Design the frame of a filter panel that closes one long side of a lift-out filter box in a pool robot. Users open it by hand to empty the box.

Datum: middle of the box's underside, x along, y toward this panel, z up, mm.
- Box: 250 × 170 opening frame with 3 mm walls, edge at y 24.
- Floor windows at x ±75, 14 wide, y 15.4 to 19.1.
- Lugs on the box's top at x 100 and -72, under 14 wide, 1.8 high, steep face at y 0.
- Medium: bought pleated strips, 46 × 160 × 8.
- Inside, a flap's tip swings on a 22.5 radius about y -8, z 4, up to 70°.
- Outside, 2 mm is free beyond y 24.
- A rubber lip closes round the box and this panel at z 163.5; its free tip is at y 25.5. The panel's face has to be unbroken there and lie at y 26.
- A dirty medium is pushed outward by 10 kPa.
- Pool water; opened weekly.
- 80,000 a year.

The pressure pushes the panel off its box, so its catches and ribs have to carry about 0.038 m² × 10 kPa = 380 N. Two hooks in the floor windows hold the bottom. At the top two spring loops reach over the box and drop behind its lugs. Finger tabs lift them, and the panel swings out.

Five strips fill the width, which leaves room for four upright ribs between them. Each is 2 mm thick and 15 mm deep. It carries 76 N over 160 mm, so about 1,500 N·mm and 23 MPa counting the rib alone. A top rim of the same depth brings the load to the loops. The ribs' ends slope back to 9 mm depth, which clears the flap.

ABS is stiff enough for this and still lets the loops flex. The face is a 2 mm grid with openings of about 42 × 35 mm. Blades of the cavity pass through notches to form the hooks and loops, so the mould needs no slides. How far a clogged panel bows is to be tested.

The model, in CadQuery:

```python
"""Filter frame. Hooks into the carrier's floor. Two spring loops hold its top: lifted by their tabs, they let the panel swing out.
Upright ribs between its bays carry the suction on a dirty medium; their ends slope away to clear the intake flap."""

import math
import cadquery as cq

DRAFT = 0.6
FILTER_X = 125
FILTER_HEIGHT = 170
FILTER_DEPTH = 48
FRAME_DEPTH = 9
FRAME_BAYS = 5
FRAME_ROWS = 4
FRAME_RIB, FRAME_RIB_DEPTH, FRAME_RIB_RAMP = 2, 15, 30
FRAME_HOOK_X, FRAME_HOOK_Y, FRAME_HOOK_DROP = 75, 19, 2.6
LOOP_X = (100, -72)
LOOP_WIDTH = 14
LOOP_LEG = 4
LOOP_THICK = 2.2
LOOP_ROOT = 8
SLOPE = math.tan(math.radians(DRAFT))


def carrier(by):
    """The carrier's outline moved inward, with its radii kept concentric."""
    return cq.Sketch().rect(2 * (FILTER_X - by), FILTER_HEIGHT - 2 * by).vertices().fillet(6 - by)


def lofted(*rows):
    """A loft through (y, x0, x1, z0, z1) rectangles."""
    wires = [
        cq.Wire.makePolygon([cq.Vector(x0, y, z0), cq.Vector(x1, y, z0), cq.Vector(x1, y, z1), cq.Vector(x0, y, z1)], close=True)
        for y, x0, x1, z0, z1 in rows
    ]
    return cq.Workplane(obj=cq.Solid.makeLoft(wires, True))


def pad(x0, x1, z0, z1, start, end, slope=SLOPE):
    """A rectangle extruded from start to end; it narrows on the way by the draft."""
    by = abs(end - start) * slope
    return lofted((start, x0, x1, z0, z1), (end, x0 + by, x1 - by, z0 + by, z1 - by))


FRAME_ROOM = (5.2 - FILTER_X, FILTER_X - 5.2, 5.2, FILTER_HEIGHT - 5.2)
x0, x1, z0, z1 = FRAME_ROOM
BAY_PITCH = (2 * x1 + FRAME_RIB) / FRAME_BAYS
BAY_HALF = (BAY_PITCH - FRAME_RIB) / 2
BAY_X = [(k - (FRAME_BAYS - 1) / 2) * BAY_PITCH for k in range(FRAME_BAYS)]
ROW_PITCH = (z1 - 3 - z0) / FRAME_ROWS


def loop_tab(x, low, high):
    """The finger tab of a spring loop; low and high are heights over its underside."""
    rows = ((-4, 0, 0.1), (-13, 5.5, 0.3))
    return lofted(*[(y, x - LOOP_WIDTH / 2 + by, x + LOOP_WIDTH / 2 - by, FILTER_HEIGHT + 0.5 + z + low, FILTER_HEIGHT + 0.5 + z + high) for y, z, by in rows])


def loop_eye(x):
    return pad(x - LOOP_WIDTH / 2, x + LOOP_WIDTH / 2, FILTER_HEIGHT - 0.4, FILTER_HEIGHT + 12, -0.1, FILTER_DEPTH / 2 + 2, -SLOPE)


face, back, rim, top = FILTER_DEPTH / 2, FILTER_DEPTH / 2 - FRAME_DEPTH, 3.1, FILTER_HEIGHT


def rib(depth, x0, x1, z0, z1):
    by = depth * SLOPE
    return face - depth, x0 + by, x1 - by, z0 + by, z1 - by


middle = cq.Workplane("XZ", origin=(0, face, FILTER_HEIGHT / 2))
frame = middle.placeSketch(carrier(0.25)).extrude(-2)
frame = frame.union(
    cq.Workplane("XZ", origin=(0, face, FILTER_HEIGHT / 2))
    .placeSketch(carrier(rim), carrier(rim + FRAME_DEPTH * SLOPE).moved(cq.Location(cq.Vector(0, 0, FRAME_DEPTH))))
    .loft(ruled=True)
)
for x in BAY_X:
    frame = frame.cut(pad(x - BAY_HALF, x + BAY_HALF, z0, z1, face, back, -SLOPE))
for x in BAY_X[:-1]:
    xs = (x + BAY_HALF, x + BAY_HALF + FRAME_RIB)
    frame = frame.union(lofted(rib(FRAME_DEPTH, *xs, z0, z1), rib(FRAME_RIB_DEPTH, *xs, z0 + FRAME_RIB_RAMP, z1 - FRAME_RIB_RAMP)))

# spans the loops; it leans in, so that the panel swings
frame = frame.union(lofted(rib(FRAME_DEPTH, x0, x1, z1, top - rim), rib(FRAME_RIB_DEPTH, x0 + FRAME_RIB_RAMP, x1 - FRAME_RIB_RAMP, z1, top - rim - 0.35)))

window = cq.Sketch().rect(2 * (BAY_HALF - 2), ROW_PITCH - 4).vertices().fillet(2)
frame = frame.cut(
    cq.Workplane("XZ", origin=(0, face, z0 + FRAME_ROWS * ROW_PITCH / 2))
    .rarray(BAY_PITCH, ROW_PITCH, FRAME_BAYS, FRAME_ROWS)
    .placeSketch(window)
    .extrude(-2)
)

hook = (
    cq.Workplane("YZ", origin=(FRAME_HOOK_X - 6, 0, 0))
    .polyline([
        (FRAME_HOOK_Y, rim + 1),
        (FRAME_HOOK_Y, rim - FRAME_HOOK_DROP),
        (FRAME_HOOK_Y - 0.6, rim - FRAME_HOOK_DROP),
        (FRAME_HOOK_Y - 3.5, rim + 0.2),
        (FRAME_HOOK_Y - 3.5, rim + 1),
    ])
    .close()
    .extrude(12)
)
frame = frame.union(hook).union(hook.mirror("YZ"))
frame = frame.cut(
    cq.Workplane("XY", origin=(0, face, 0))
    .pushPoints([(-FRAME_HOOK_X, 0), (FRAME_HOOK_X, 0)])
    .box(13, 2, rim, centered=(True, False, False))
)

for x in LOOP_X:
    half = LOOP_WIDTH / 2 + LOOP_LEG
    root = (
        cq.Workplane("XZ", origin=(x, face, 0))
        .polyline([
            (half + LOOP_ROOT, top - 1),
            (half, top + LOOP_THICK + 0.4),
            (-half, top + LOOP_THICK + 0.4),
            (-half - LOOP_ROOT, top - 1),
        ])
        .close()
        .extrude(-2)
    )
    frame = (
        frame.union(root)
        .union(pad(x - half, x + half, top + 0.05, top + LOOP_THICK + 0.4, face, -4))
        .union(loop_tab(x, -0.1, LOOP_THICK - 0.45))
        .cut(loop_eye(x))
    )

result = frame
```
